- Splits a push rod's thrust between three toggle links inside a turning head. Datum: the rod's front end.
- Rod: 11.95 mm diameter, M4 thread in its end. The spider must come off from the front.
- Links: 4 mm thick, ends of 4 mm radius, on 4 mm pins 12 mm long. The pins lie 13 mm ahead and 8 mm off the axis, at 120°. The links swing from 32° to 73° off the axis.
- Head: three radial slots, 12.6 mm wide, guide the spider and turn it. Behind them is a 17 mm bore.
- Fully back, the spider must land on the slots' floors, 4 mm ahead of the datum.
- Loads: 739 N either way; 840 N at each link.
- Greased, some splashes. 500 a year.

Everything here hangs on one small piece, so I choose 42CrMo4, turned first and then milled to three arms, and nickel plated.

The hub is 15 mm across and runs in the 17 mm bore. Its socket takes 8 mm of rod and seats on the rod's end, so there is nothing to set. One M4 screw enters from the front through a 4 mm floor, its head sunk between the links. Pushing goes through the floor. Pulling loads the screw with 739 / 8.8 = 84 MPa.

The arms are 12.4 mm wide, 0.1 mm a side less than their slots, and reach 27 mm diameter. Their rear faces, 4 mm ahead of the rod's end, are the stop.

Each arm has a fork 4.2 mm wide. Its floor lies 5 mm behind the pin, so the link's round end clears it by 1 mm. The pin holes are 3.99 mm for a light press, and the slot walls keep the pins in.

The part in FreeCAD (millimetres):

```python
"""Spider. z points forward from the hub's rear face, 8 mm behind the rod's front end."""

import math

import FreeCAD as App
import Part
from FreeCAD import Vector

LEAD_IN = 0.3  # at the mouths of small holes and forks
CLEAR_HOLE = {4: 4.5, 5: 5.5, 6: 6.6}
PUSH_ROD_D = 12
PIN_PRESS_D = 3.99  # 4 N7: it grips an h6 pin by 0.016 at most
FINGERS = 3
FORK_W = 4.2
SPIDER_PIN_R, SPIDER_PIN_AT, SPIDER_L = 8, 21, 25.5
SPIDER_D, SPIDER_ARM_W, SPIDER_ARM_R = 27, 12.4, 3.5
SPIDER_HUB_D, SPIDER_HUB_L, SPIDER_FORK_L = 15, 12, 9.5
SPIDER_SOCKET_L = 8  # the push rod's end seats on its floor
SPIDER_SCREW = 4
SPIDER_SCREW_GRIP = 4
SPIDER_CBORE_D = 7.5
FINGER_TURNS = [k * 360 / FINGERS for k in range(FINGERS)]
ORIGIN, X_AXIS, Z_AXIS = Vector(0, 0, 0), Vector(1, 0, 0), Vector(0, 0, 1)


def broken(corners):
    """A closed outline of (diameter, z) corners, in which a third number chamfers that corner."""
    points = []
    for k, (d, z, *size) in enumerate(corners):
        if not size:
            points.append((d, z))
            continue
        for other in (corners[k - 1], corners[(k + 1) % len(corners)]):
            way = Vector((other[0] - d) / 2, other[1] - z, 0).normalize() * size[0]
            points.append((d + 2 * way.x, z + way.y))
    return points


def half_section(outside, inside):
    """Half the section of a turned piece. Both outlines are (diameter, z) corners from the rear face to the front face."""
    points = [Vector(d / 2, 0, z) for d, z in broken([*outside, *inside[::-1]])]
    return Part.Face(Part.makePolygon(points + points[:1]))


def led_in(d, deep):
    """A plain hole that runs down from z = 0, with a lead-in at its mouth."""
    hole = Part.makeCylinder(d / 2, deep - LEAD_IN, Vector(0, 0, -deep))
    mouth = Part.makeCone(d / 2, d / 2 + LEAD_IN, LEAD_IN, Vector(0, 0, -LEAD_IN))
    return hole.fuse(mouth)


def flared(width, deep, length):
    """A slot that opens at z = 0 and runs along +x, with a lead-in along both edges."""
    half = width / 2
    points = [
        Vector(0, -half, -deep),
        Vector(0, half, -deep),
        Vector(0, half, -LEAD_IN),
        Vector(0, half + LEAD_IN, 0),
        Vector(0, -half - LEAD_IN, 0),
        Vector(0, -half, -LEAD_IN),
    ]
    return Part.Face(Part.makePolygon(points + points[:1])).extrude(Vector(length, 0, 0))


def star(arm_w, reach, corner_r):
    """Three arms, the first along +x, with round inside corners."""
    half_turn = math.pi / FINGERS
    start = (arm_w / 2 + corner_r) / math.tan(half_turn)  # where the straight sides begin
    middle = (arm_w / 2 + corner_r) / math.sin(half_turn) - corner_r
    arc_middle = Vector(middle * math.cos(half_turn), middle * math.sin(half_turn), 0)
    arm = [
        Vector(start, -arm_w / 2, 0),
        Vector(reach, -arm_w / 2, 0),
        Vector(reach, arm_w / 2, 0),
        Vector(start, arm_w / 2, 0),
    ]
    edges = []
    for turn in FINGER_TURNS:
        here = App.Rotation(Z_AXIS, turn)
        after = App.Rotation(Z_AXIS, turn + 360 / FINGERS)
        a, b, c, d = [here.multVec(p) for p in arm]
        edges += [Part.makeLine(a, b), Part.makeLine(b, c), Part.makeLine(c, d)]
        edges.append(Part.Arc(d, here.multVec(arc_middle), after.multVec(arm[0])).toShape())
    return Part.Face(Part.Wire(edges))


SPIDER_OUTSIDE = [(SPIDER_HUB_D, 0, LEAD_IN), (SPIDER_HUB_D, SPIDER_HUB_L), (SPIDER_D, SPIDER_HUB_L, 1), (SPIDER_D, SPIDER_L, 1)]
SPIDER_SEAT = SPIDER_SOCKET_L + SPIDER_SCREW_GRIP
SPIDER_INSIDE = [(PUSH_ROD_D, 0, LEAD_IN), (PUSH_ROD_D, SPIDER_SOCKET_L), (CLEAR_HOLE[SPIDER_SCREW], SPIDER_SOCKET_L),
                 (CLEAR_HOLE[SPIDER_SCREW], SPIDER_SEAT), (SPIDER_CBORE_D, SPIDER_SEAT), (SPIDER_CBORE_D, SPIDER_L, LEAD_IN)]

spider = half_section(SPIDER_OUTSIDE, SPIDER_INSIDE).revolve(ORIGIN, Z_AXIS, 360)
spider = spider.common(star(SPIDER_ARM_W, SPIDER_D, SPIDER_ARM_R).extrude(Vector(0, 0, SPIDER_L)))

fork = flared(FORK_W, SPIDER_FORK_L, SPIDER_D).translated(Vector(0, 0, SPIDER_L))
pin_hole = led_in(PIN_PRESS_D, SPIDER_ARM_W).rotated(ORIGIN, X_AXIS, -90)
pin_hole = pin_hole.translated(Vector(SPIDER_PIN_R, SPIDER_ARM_W / 2, SPIDER_PIN_AT))
for turn in FINGER_TURNS:
    spider = spider.cut(fork.rotated(ORIGIN, Z_AXIS, turn))
    spider = spider.cut(pin_hole.rotated(ORIGIN, Z_AXIS, turn))

result = spider.removeSplitter()
Part.show(result)
```
